- Four drone arms meet at the middle of the body, between two flat plates. This part sits between their inner ends and stops them from shifting when an arm is knocked.
- Datum: x forward, y left, origin on the body's centre line.
- Each arm ends in a round of 6.5 mm radius about its inner bolt. The bolts are at (12.1, ±9.0) and (-7.5, ±8.0).
- The arms are carbon sheet 5.5 mm thick, and they set the gap between the plates.
- The arm bolts have 0.1 mm of play all round; the part should take a blow before they do.
- A sideways knock on a rear motor arrives at the arm's inner end about nine times as large.
- It must stay in place while any one arm is out.
- It drops in from above with the arms loosely bolted. 2,000 a year.

The part has to fill the space between four round ends and be as high as the arms. I cut it from the same 5.5 mm carbon sheet, so it sits flush between the plates and is as hard as what it props.

It starts as a rectangle 28 x 21 mm, from x -11.5 to 16.5. Four circles of 6.52 mm radius about the arms' inner bolts turn it into a cross with four cups. The play is 0.02 mm, a fifth of what the bolts have, because it counts at least twice: a knocked root closes its own gap, then pushes the loose key on until the other roots stop it. A play of 0.05 mm would make that at least 0.1 mm, all the play the bolts have, and the key would not take the blow before they do. With 0.02 mm it is 0.04 mm straight on, and under 0.07 mm where the key also turns, so with the bolts in the middle of their holes the key takes the blow first. Off-centre bolts and a router's few hundredths can still widen the gaps. All four arms are therefore pushed inward against the key, and held there while their bolts are tightened. If the cups come out tight instead, the loosely bolted arms give way and the key still drops in.

The rectangle reaches past the bolt centres both lengthways and sideways. Each cup therefore wraps more than a quarter of its root and takes thrust along the arm as well as across it. With one arm out, the other three still hold the key. The narrowest leg, between the rear roots, is 2.9 mm wide. Corners are rounded to 0.8 mm, and the key needs no screw.

The model, in CadQuery:

```python
"""Key."""

import math
import cadquery as cq

ARM_T = 5.5
FRONT_BOLT = (19, 24.5)
FRONT_ANGLE = 66
REAR_BOLT = (-19, 20.5)
REAR_ANGLE = 132.5
BOLT_PITCH = 17  # outer to inner bolt
ROOT_R = 6.5
KEY_NOSE, KEY_TAIL, KEY_W = 16.5, -11.5, 21
KEY_PLAY, KEY_CORNER = 0.02, 0.8  # a fifth of the bolts' play: it counts at least twice, as a knocked root also pushes the loose key
SIDES = (1, -1)


def along(start, angle, u, v=0.0):
    """The point u along and v to the left of a line that leaves start at that angle."""
    c, s = math.cos(math.radians(angle)), math.sin(math.radians(angle))
    return (start[0] + u * c - v * s, start[1] + u * s + v * c)


def pair(*points):
    """Each point, and its twin on the right side."""
    return [(x, side * y) for x, y in points for side in SIDES]


INNER_BOLTS = pair(along(FRONT_BOLT, FRONT_ANGLE, -BOLT_PITCH), along(REAR_BOLT, REAR_ANGLE, -BOLT_PITCH))

# A cross of the arms' sheet. Its four cups take the roots' end and side thrust, and any three roots keep it in
roots = cq.Workplane("XY").pushPoints(INNER_BOLTS).circle(ROOT_R + KEY_PLAY).extrude(ARM_T)
result = (
    cq.Workplane("XY")
    .moveTo((KEY_NOSE + KEY_TAIL) / 2, 0)
    .rect(KEY_NOSE - KEY_TAIL, KEY_W)
    .extrude(ARM_T)
    .cut(roots)
    .edges("|Z")
    .fillet(KEY_CORNER)
)
```
